Turning this axle sets the height of a roller that gives tablets their first pressing, in a rotary press.

Positions run along the axle from the roller's middle, outward positive.
- The roller has two bearings of 60 mm bore, 71 mm wide together, with a 1.5 mm spacer on their inner side. It must move 5.6 mm up and down from mid height.
- The iron stand has plain bores in line: 45 mm from -72 to -37, and 75 mm from 37 to 126. The axle has to slide in from outside, through the roller.
- An M10 screw enters the stand from above at 68. Its tip stays 33 mm from the axle's axis; it must hold the axle endways and stop its swing.
- A worm wheel, geared 40:1 to a handwheel, sits at 228 to 284: bore 50 mm, key 14 x 9 x 50 mm.
- Load: 20 kN downward on the roller, 17.5 times a second.
- Two per press, so 120 a year.

The three bores decide the throw. To slide in from outside, the 60 mm bearing seat must lie within the 75 mm journal and still cover the 45 mm one. That allows 7.5 mm of offset at most. I take 7 mm, and a swing of 54° each way gives 7 × sin 54° = 5.7 mm.

A flat 15.7 mm from the axis, cut in a groove 10.2 mm wide, meets the screw's tip at both ends of that swing. The groove's sides hold the axle endways.

About 12 kN of the 20 kN goes to the inner journal. With a 55 mm lever this bends the 60 mm seat by 0.65 kN·m, or 31 MPa. The steel is chosen more for the stop: a handwheel geared 40:1 drives the flat against a small screw tip, and 42CrMo4 resists denting there.

The axle is turned on two pairs of centres, 7 mm apart, and ground. Its end stays 0.5 mm inside the wheel's hub, so a washer and M10 screw can clamp the wheel.

The part in FreeCAD (millimetres):

```python
"""Lower pre eccentric."""

import math
import FreeCAD as App
import Part
from FreeCAD import Vector

UP, DOWN = Vector(0, 0, 1), Vector(0, 0, -1)
RIGHT = Vector(1, 0, 0)


def sin(angle):
    return math.sin(math.radians(angle))


def cos(angle):
    return math.cos(math.radians(angle))


PITCH = {3: 0.5, 4: 0.7, 5: 0.8, 6: 1, 8: 1.25, 10: 1.5, 12: 1.75, 16: 2, 24: 3, 36: 4}
KEYS = {16: (5, 5, 3), 20: (6, 6, 3.5), 28: (8, 7, 4), 30: (8, 7, 4), 40: (12, 8, 5), 50: (14, 9, 5.5), 70: (20, 12, 7.5), 80: (22, 14, 9)}  # DIN 6885: width, height, depth in the shaft
RUN = 0.05  # play of a running fit, off the shaft
SHEET = 1.5
PITCH_R = 250
ROLLER_W = 71
THROW = 7
ROLLER_BEARING = (60, 110, 34)  # sealed spherical roller bearing BS2-2212
CHEEKS = (178, 212.8, 287)  # from the turret's axis: back and face of the inner cheek, face of the outer
JOURNALS, HUB_D, HUB_L, PRE_HUB_L, WHEEL_SEAT = (45, 75), 50, 56, 36, 22
HUB_KEYS = {HUB_L: 50, PRE_HUB_L: 32}
CRANK = (-ROLLER_W / 2 - SHEET, ROLLER_W / 2)  # the eccentric seat of the roller's bearings
KEEPER_R = 318
KEEPER_TIP = 33
LOWER_SWING = 54
KEEPER_SLOT, KEEPER_FLAT = (KEEPER_R - PITCH_R - 5.1, KEEPER_R - PITCH_R + 5.1), KEEPER_TIP * cos(LOWER_SWING) - 4.6 * sin(LOWER_SWING)  # the keeper's tip meets the flat at both ends of the swing
ROLLER_SETS = {"pre 1": (0, -27, 500, 452), "main 1": (60, 0, 400, 436), "pre 2": (180, -27, 500, 330), "main 2": (240, 0, 400, 436)}  # angle, lower setting, worm wheel, head's face


def block(x, y, z):
    """A box between two values on each axis."""
    return Part.makeBox(x[1] - x[0], y[1] - y[0], z[1] - z[0], Vector(x[0], y[0], z[0]))


def core_size(d, pitch=None):
    return round(d - (pitch or PITCH[d]) + 0.01, 1)


def tap(d, point, depth, way=DOWN):
    """A blind thread; its core hole goes three pitches deeper."""
    thread = Part.makeCylinder(d / 2, depth, point, way)
    core = Part.makeCylinder(core_size(d) / 2, depth + 3 * PITCH[d], point, way)
    return thread.fuse(core)


def land(diameter, z, x=0):
    """A round land between two heights."""
    return Part.makeCylinder(diameter / 2, z[1] - z[0], Vector(x, 0, z[0]), UP)


def chamfer_end(piece, z, size):
    """Chamfer the round edge of a land at height z."""
    return piece.makeChamfer(size, [e for e in piece.Edges if abs(e.CenterOfMass.z - z) < 0.01])


def key_outline(shaft, length, z):
    """The floor of a DIN 6885 key seat on the +x side of a shaft along z."""
    width, _, depth = KEYS[shaft]
    x = shaft / 2 - depth
    r = (width - 0.02) / 2  # P9
    low, high = z - length / 2, z + length / 2
    a, b = Vector(x, -r, low + r), Vector(x, r, low + r)
    c, d = Vector(x, r, high - r), Vector(x, -r, high - r)
    return Part.Face(Part.Wire([
        Part.Arc(a, Vector(x, 0, low), b).toShape(),
        Part.LineSegment(b, c).toShape(),
        Part.Arc(c, Vector(x, 0, high), d).toShape(),
        Part.LineSegment(d, a).toShape(),
    ]))


def key_seat(shaft, length, z):
    return key_outline(shaft, length, z).extrude(RIGHT * KEYS[shaft][1])


shoulder = ROLLER_SETS["pre 1"][2] - WHEEL_SEAT

start, seat = CHEEKS[0] - PITCH_R, shoulder - PITCH_R
end = seat + HUB_L - 0.5

inner = chamfer_end(land(JOURNALS[0] - RUN, (start, CRANK[1])), start, 1.5)
outer = land(JOURNALS[1] - RUN, (CRANK[1], seat))
hub = chamfer_end(land(HUB_D - RUN, (seat, end)), end, 1.5)
crank = chamfer_end(land(ROLLER_BEARING[0], CRANK, THROW), CRANK[0], 0.4)

shaft = inner.multiFuse([crank, outer, hub]).removeSplitter()
shaft = shaft.cut(block((-40, 40), (KEEPER_FLAT, 40), KEEPER_SLOT))
shaft = shaft.cut(key_seat(HUB_D, HUB_KEYS[HUB_L], seat + HUB_L / 2))
shaft = shaft.cut(tap(10, Vector(0, 0, end), 24))

result = shaft.removeSplitter()
Part.show(result)
```
